One half of the weather cover of a camera dolly must come off in minutes, with nothing wired to it; ten are needed a year. From the axis of a 90 mm column, y along the rail and heights over the floor, it covers rollers that reach x 146 and boxes up to 250 high, rests on a 102 mm collar at 334.5, helps to carry a coil of some 12 m of spare 8 mm rope that lies on top round the column, is screwed to M5 ears at x ±163.8, y 375, height 163.5, and meets the other half at y 0, where catches for two latches sit at x ±117. It has to clear the 120 mm rail, whose top is at 150, 25 mm buffers at x ±112 and height 152, a 36 mm wide tow fork that ends at y 495 and the rope's snap hook that passes out from it at height 213, an arm that passes out sideways at y 22 to 34 and heights 265 to 307, and a cable trough at x 190, in rain, sun and a 10 m/s wind, on a dolly that itself runs at up to 10 m/s.

Running against the wind, the dolly meets air at 20 m/s, which presses with 240 Pa on the end's 0.07 m², or about 17 N. The whole coil of rope weighs about 5 N. Both are small, so a thin shell is enough. ASA stands sun and rain, and vacuum forming needs only a simple mould, which suits ten a year.

The shell is 2.5 mm thick, 340 mm wide at its lower edge and 337 high at the top. Its sides lean in by 3°, so it leaves the mould. The nose has a 195 mm radius and the long edges 36 mm, which spares the sheet sharp corners where it would thin.

The openings are routed afterwards. The end is cut away below 168 for rail and buffers, a 52 mm slot in the nose passes the rope's hook, a half round of 92 fits the column, and a notch above 255 lets the side arm out. Two screws on rubber washers and two catches hold it. How thin the corners get is to be tested.

CAD program (build123d, mm):

```python
"""Far cowl."""

import functools
import math
from build123d import *

RAIL_H = 60
SLEEPER = 40
POST_H = 50
RAIL_Z = SLEEPER + POST_H + RAIL_H / 2
ROLLER_W = 52
CORE_FLANGE = (54, 2)
PIN_COLLAR = (20, 8)
PLATE_T = 15
CARRIER_Z = RAIL_Z + ROLLER_W / 2 + CORE_FLANGE[1] + PIN_COLLAR[1]
CARRIER_Y = 330
EAR_Y = 45
COWL_L, COWL_W, COWL_LOW, COWL_TOP, COWL_WALL = 1040, 340, 125, 337, 2.5
COWL_NOSE_R, COWL_EDGE_R, COWL_DRAFT = 195, 36, 3
COWL_LIP_Y, COWL_LIP_Z, HOOK_SLOT_W, HOOK_SLOT_Y, COWL_HOLE_D = 455, 168, 52, 486, 92
COWL_SEAM = 0.5
COWL_NOTCH = (16, 74)
COWL_WINDOW_Y, COWL_WINDOW_X, COWL_WINDOW_Z = (-65, 50), 146, 255
COWL_SCREW_Y = CARRIER_Y + EAR_Y
COWL_SCREW_Z = CARRIER_Z + PLATE_T / 2
COWL_SCREW_X = COWL_W / 2 - (COWL_SCREW_Z - COWL_LOW) * math.tan(math.radians(COWL_DRAFT))
LATCH_X = 117
LATCH_SCREWS = (-29, -15)
CATCH_SCREWS = (16, 24)
CLEAR = {3: 3.4, 4: 4.5, 5: 5.5, 6: 6.6, 8: 9, 10: 11}
UP = (0, 0, 1)
UNDER = (Align.CENTER, Align.CENTER, Align.MAX)


def cosd(angle):
    return math.cos(math.radians(angle))


def tand(angle):
    return math.tan(math.radians(angle))


def seat(point, up=UP):
    """A place on a face, with z out of the face."""
    return Plane(point, z_dir=up).location


def block(xs, ys, zs, mode=Mode.ADD):
    with Locations((sum(xs) / 2, sum(ys) / 2, sum(zs) / 2)):
        Box(abs(xs[1] - xs[0]), abs(ys[1] - ys[0]), abs(zs[1] - zs[0]), mode=mode)


def patch(xs, ys, radius=0, mode=Mode.ADD):
    with Locations((sum(xs) / 2, sum(ys) / 2)):
        size = abs(xs[1] - xs[0]), abs(ys[1] - ys[0])
        RectangleRounded(*size, radius, mode=mode) if radius else Rectangle(*size, mode=mode)


def holes(points, d, depth, up=UP):
    with Locations(*[seat(p, up) for p in points]):
        Cylinder(d / 2, depth, align=UNDER, mode=Mode.SUBTRACT)


def mirrored(half):
    """A whole outline from its right half."""
    return [*half, *[(-x, y) for x, y in reversed(half) if x]]


@functools.cache
def cowl_body(inset, low=COWL_LOW):
    """The cowl's outside, or the surface that lies inside it by the inset, down to z = low."""
    high, slant = COWL_TOP - inset, inset / cosd(COWL_DRAFT)

    def drafted(size, top):
        return mirrored([(size / 2 - slant - tand(COWL_DRAFT) * (z - COWL_LOW), z) for z in (low, top)])

    with BuildPart() as body:
        with BuildSketch(Plane.YZ):
            Polygon(*drafted(COWL_L, high), align=None)
            fillet(vertices().group_by(Axis.Y)[-1], COWL_NOSE_R - inset)
        extrude(amount=COWL_W, both=True)
        with BuildSketch(Plane.XZ):
            Polygon(*drafted(COWL_W, high + 10), align=None)
        extrude(amount=COWL_L, both=True, mode=Mode.INTERSECT)
        fillet([e for e in edges() if e.center().Z > low + 1 and abs(e.center().X) > COWL_W / 4], COWL_EDGE_R - inset)
    return body.part


COWL_SCREWS = [((s * COWL_SCREW_X, y, COWL_SCREW_Z), (s, 0, 0)) for s in (-1, 1) for y in (-COWL_SCREW_Y, COWL_SCREW_Y)]
s = 1

with BuildPart() as cowl:
    add(cowl_body(0))
    add(cowl_body(COWL_WALL, COWL_LOW - 10), mode=Mode.SUBTRACT)
    block((-COWL_W, COWL_W), (s * COWL_SEAM / 2, -s * COWL_L), (0, 2 * COWL_TOP), Mode.SUBTRACT)
    block((-COWL_W, COWL_W), (s * COWL_LIP_Y, s * COWL_L), (0, COWL_LIP_Z), Mode.SUBTRACT)  # over the rail and the buffers
    with BuildSketch():
        patch((-HOOK_SLOT_W / 2, HOOK_SLOT_W / 2), (s * HOOK_SLOT_Y, s * COWL_L), 8)
        Circle(COWL_HOLE_D / 2)
        with Locations((0, -COWL_NOTCH[1] / 2)):
            SlotOverall(COWL_NOTCH[1], COWL_NOTCH[0], rotation=90)
    extrude(amount=COWL_TOP, mode=Mode.SUBTRACT)
    with BuildSketch(Plane.XY.offset(COWL_WINDOW_Z)):
        patch((COWL_WINDOW_X, COWL_W), COWL_WINDOW_Y, 8)
    extrude(amount=COWL_TOP, mode=Mode.SUBTRACT)
    holes([(k * LATCH_X, y, COWL_TOP) for k in (-1, 1) for y in (LATCH_SCREWS if s < 0 else CATCH_SCREWS)], CLEAR[3], COWL_WALL)
    for (x, y, z), out in COWL_SCREWS:
        if s * y > 0:
            holes([(x + out[0], y, z)], CLEAR[5], COWL_WALL + 2, out)

result = cowl.part
```
